This part leads the exhaust of a 200 kW gas generator set up into the muffler on the roof. Heights are from the lower face of the flange at its foot.

- **Foot:** the flange is 15 mm thick and bored 141. It bolts to a bellows of 130 bore, which keeps the engine's movement away. The flange's lower face must stay flat for a gasket.
- **Top:** the muffler lies level, with its axis 780 up and straight above the flange. Its shell is 515 in diameter and has an opening of 141 in its underside.
- **Probes:** two round bosses, 28 in diameter, sit in the side towards the alternator, at 77 and 137 up.

The muffler has its own supports, so the part bears little more than itself and the flange. Some 700 m³ of exhaust an hour, counted cold, pass at about 600 °C, a figure still to be measured. Outside there is rain. We need 150 a year.

Flange and muffler lie on one upright line, so a straight tube does it: S235, 139.7 outside and 3 mm thick, sawn square at both ends and welded to both.

- **Bore:** 133.7, so it doesn't narrow the bellows' 130. Hot, the gas fills 700 × 873 / 273 = 2240 m³/h, which passes 0.0140 m² at 44 m/s.
- **Foot:** the tube stops 4 mm above the flange's lower face. The inner weld sits in that step and stays clear of the gasket.
- **Top:** it ends 580 up. The shell's underside is at 522, and curves up by 10 mm at the sides of the opening. A square end that reaches well inside needs no cope to follow that curve.
- **Probes:** two drilled holes of 28, with 32 mm of wall between them.

The tube carries almost no load, so mild steel is strong enough even hot. It will scale, and its life at 600 °C has to be tested.

A tube of 141 couldn't slip into the flange and the shell: their openings are 141 as well, and 141 isn't a stock size. The stock tube of 139.7 × 3 leaves 1.3 mm of play for the welds to close.

Bare, the hot tube would burn hands: it starts 1.8 m above the ground, within reach from beside the skid. So it wears a removable, rainproof jacket of silica fibre, 50 mm thick, with openings for the two probes. The jacket reaches from the flange's bolt heads, 25 up, to the muffler, and has 5 mm to spare on each side between the roof rails. The rain cap of the crankcase vent, 152 to 232 up, comes within 19 mm of the tube. There the jacket has a recess, 130 mm wide and 90 mm high, that leaves it 15 mm thick; the cap itself keeps hands off that spot. Under the jacket the wall gets nearly as hot as the gas, so the tube's life has to be tested with the jacket on.

The flange and the bellows below it are as hot and as easy to reach. The bellows' designer is asked for a jacket over both, 30 mm thick round the flanges, which the vent's pipe passes at 34 mm.

The part in FreeCAD (millimetres):

```python
"""Exhaust riser.

The origin is on the tube's axis at the skid's underside, 1798 below the flange's lower face. X points towards the alternator.
The tube wears a removable jacket, which is a piece of its own.
"""

import FreeCAD as App
import Part
from FreeCAD import Vector

X, Z = Vector(1, 0, 0), Vector(0, 0, 1)

CRANK_Z = 640
STACK_D = 139.7  # stock tube; flange and muffler are bored 141
BELLOWS_Z = (760, 1158)
MUFFLER_Z = 2578
MUFFLER_T = 3


def sleeve(axis, span, outside, inside):
    start, length = axis * span[0], span[1] - span[0]
    outer = Part.makeCylinder(outside / 2, length, start, axis)
    return outer.cut(Part.makeCylinder(inside / 2, length, start, axis))


PROBE_ZS = (1875, 1935)
PROBE_BOSS_D = 28

riser = sleeve(Z, (CRANK_Z + BELLOWS_Z[1] + 4, MUFFLER_Z - 200), STACK_D, STACK_D - 2 * MUFFLER_T)
probe_holes = [Part.makeCylinder(PROBE_BOSS_D / 2, 20, Vector(STACK_D / 2 - 10, 0, z), X) for z in PROBE_ZS]

result = riser.cut(probe_holes)
Part.show(result)
```
